- Passes the drive to a micro servo's last wheel.
- It spins on a fixed 1.0 mm steel pin. Datum: the pin's axis, z up from the face on which this gear rests, the gear below it. The cover limits it at z 6.4.
- Driven by: 9-tooth pinion, module 0.3, 20°, profile shift +0.45, 6.0 mm away, z -0.35 to 2.13.
- Drives: 23-tooth wheel, module 0.4, 20°, profile shift -0.35, tip radius 4.82 mm, on the same axis as that pinion, z 2.25 to 6.25.
- A wheel of radius 5.05 mm on that axis ends at z -0.35.
- At stall: 51 mN·m, 11 N on the driven teeth and 32 N on the driving ones. A third of that lasting.
- About 370 rpm, greased, up to 50 °C.
- Yearly need: 200,000.

Both meshes share 6.0 mm between axes, which fixes the teeth: 40 in all at module 0.3 gives a 31-tooth wheel, and 30 at module 0.4 gives a 7-tooth pinion.

The wheel is 1.9 mm thick, which leaves 0.35 mm under the wheel it drives. The pinion runs on to z 6.25 and so covers that wheel's whole face, with 0.15 mm of end play under the cover.

Unfilled PEEK suits greased teeth on a steel pin, and injection moulding makes both gears in one shot. The pinion is the weak place. It has about 0.6 mm of wall between its 1.05 mm bore and the tooth roots. I estimate 56 MPa in its teeth at stall, which acetal bears at room temperature but not at 50 °C. Lasting load is a third of that. Acetal yields at about 50 MPa when that warm, so it would miss stall at 50 °C by some 12%. PEEK still bears about 80 MPa there, 1.4 times the stress at stall. It needs a mould at about 180 °C, cut for PEEK's own shrinkage, and costs far more a kilogram than acetal, but a gear takes only 0.17 g. The model below gives the finished sizes, to which the mould adds the shrinkage.

A ring 0.7 mm deep is cored from the wheel's upper face, which leaves a 1.2 mm web. Three gates sit in shallow wells underneath, so their stubs cannot touch the wheel that passes 0.35 mm below.

The part in CadQuery (millimetres):

```python
"""Third gear, moulded in unfilled PEEK. Sizes are the finished part's; the mould adds PEEK's shrinkage."""

import math
import cadquery as cq

DRAFT = 0.5
INNER_R = 0.3
DECK_Z = 16.6
LEAD_IN = 0.3
PRESSURE_ANGLE = 20
STAGE_3 = dict(module=0.3, pinion=9, wheel=31, shift=0.45, tips=(0.95, 1.0), backlash=0.03)
STAGE_4 = dict(module=0.4, pinion=7, wheel=23, shift=0.35, tips=(0.95, 0.9), backlash=0.04)
ROOT_CLEARANCE, ROOT_ROUND = 0.15, {"pinion": 0.35, "wheel": 0.78}  # in modules: under the mate's tip, and the depth of the round root
RUN = 0.05  # of a gear's bore on its steel shaft
DECK_GAP = 0.25
WHEEL_GAP = 0.35
FIRST_FACE, SECOND_FACE, THIRD_FACE, OUTPUT_FACE = 0.8, 0.9, 1.9, 4.0
FIRST_Z = DECK_Z + DECK_GAP
SECOND_Z = FIRST_Z + FIRST_FACE + WHEEL_GAP
THIRD_Z = SECOND_Z + SECOND_FACE + WHEEL_GAP
OUTPUT_Z = THIRD_Z + THIRD_FACE + WHEEL_GAP
THIRD_H = OUTPUT_Z + OUTPUT_FACE - THIRD_Z
PIN_D = 1.0
GATE_R = {"first": 2.6, "second": 3.0, "third": 2.6, "output": 3.3}  # three pin gates under each wheel
WELL_D, WELL_H = 1.0, 0.2  # which are sunk
WEB_D, WEB_RIM_D, WEB_DEPTH = 4.2, 6.6, 0.7  # coring of the third wheel


def polar(radius, degrees):
    return radius * math.cos(math.radians(degrees)), radius * math.sin(math.radians(degrees))


def gear_sizes(stage, member):
    """Teeth, profile shift, root radius and tip radius of a stage's "pinion" or "wheel"."""
    teeth = stage[member]
    shift, (addendum, mate) = (stage["shift"], stage["tips"]) if member == "pinion" else (-stage["shift"] - stage.get("swell", 0), stage["tips"][::-1])
    return teeth, shift, stage["module"] * (teeth / 2 + shift - mate - ROOT_CLEARANCE), stage["module"] * (teeth / 2 + shift + addendum)


def gear_plan(z, stage, member, facing):
    """Involute teeth with round roots at height z. A pinion turns a tooth towards facing (degrees), a wheel a gap."""
    teeth, shift, root, tip = gear_sizes(stage, member)
    module, alpha, pitch = stage["module"], math.radians(PRESSURE_ANGLE), 360 / teeth
    base = module * teeth / 2 * math.cos(alpha)

    def half_tooth(radius):
        roll = math.acos(min(base / radius, 1))
        at_pitch = (math.pi / 2 + 2 * shift * math.tan(alpha) - stage["backlash"] / module / 2) / teeth
        return math.degrees(at_pitch + math.tan(alpha) - alpha - math.tan(roll) + roll)

    foot = root + ROOT_ROUND[member] * module
    start = max(foot, base)
    radii = [start + (tip - start) * (k / 6) ** 1.5 for k in range(7)]
    lean = math.degrees(math.acos(base / start)) - half_tooth(foot)  # of the flank at its foot
    first = facing + (pitch / 2 if member == "wheel" else 0)
    plan = cq.Workplane("XY", origin=(0, 0, z)).moveTo(*polar(foot, first - half_tooth(foot)))
    for k in range(teeth):
        middle = first + pitch * k
        rising = [polar(r, middle - half_tooth(r)) for r in radii]
        falling = [polar(r, middle + half_tooth(r)) for r in reversed(radii)]
        if foot < base:  # inside the base circle the flanks are radial
            plan = plan.lineTo(*rising[0])
        plan = (
            plan.spline(rising[1:], includeCurrent=True)
            .threePointArc(polar(tip, middle), falling[0])
            .spline(falling[1:], includeCurrent=True)
        )
        if foot < base:
            plan = plan.lineTo(*polar(foot, middle + half_tooth(foot)))
        plan = plan.spline(
            [polar(root, middle + pitch / 2), polar(foot, middle + pitch - half_tooth(foot))],
            tangents=[polar(-1, middle - lean), polar(1, middle + pitch + lean)],
            includeCurrent=True,
        )
    return plan.close()


def coring(z, inner_d, outer_d, depth):
    """The ring-shaped hollow between a wheel's hub and its rim, narrowing downwards by the draft, its far edges rounded."""
    inset = depth * math.tan(math.radians(DRAFT))
    return (
        cq.Workplane("XZ")
        .polyline([
            (inner_d / 2, z),
            (outer_d / 2, z),
            (outer_d / 2 - inset, z - depth),
            (inner_d / 2 + inset, z - depth),
        ])
        .close()
        .revolve(360, (0, 0, 0), (0, 1, 0))
        .faces("<Z")
        .edges()
        .fillet(INNER_R)
    )


def gate_wells(radius):
    """Three shallow wells under a wheel, which hide the stubs of its gates."""
    well = cq.Solid.makeCone(WELL_D / 2, WELL_D / 2 - WELL_H / 2, WELL_H)
    return cq.Workplane("XY").polarArray(radius, 180, 360, 3).eachpoint(lambda loc: well.moved(loc), True)


def compound_gear(driven, driving, wheel_facing, pinion_facing, face, height, shaft):
    """A wheel and the next stage's pinion in one, to spin on a shaft."""
    wheel = gear_plan(0, driven, "wheel", wheel_facing).extrude(face)
    pinion = gear_plan(face, driving, "pinion", pinion_facing).extrude(height - face)
    bore = cq.Workplane("XY").circle((shaft + RUN) / 2).extrude(height)
    lead_in = cq.Solid.makeCone((shaft + RUN + LEAD_IN) / 2, (shaft + RUN) / 2, LEAD_IN)
    return wheel.union(pinion).cut(bore).cut(lead_in)


result = (
    compound_gear(STAGE_3, STAGE_4, 180, 180, THIRD_FACE, THIRD_H, PIN_D)
    .cut(coring(THIRD_FACE, WEB_D, WEB_RIM_D, WEB_DEPTH))
    .cut(gate_wells(GATE_R["third"]))
)
```
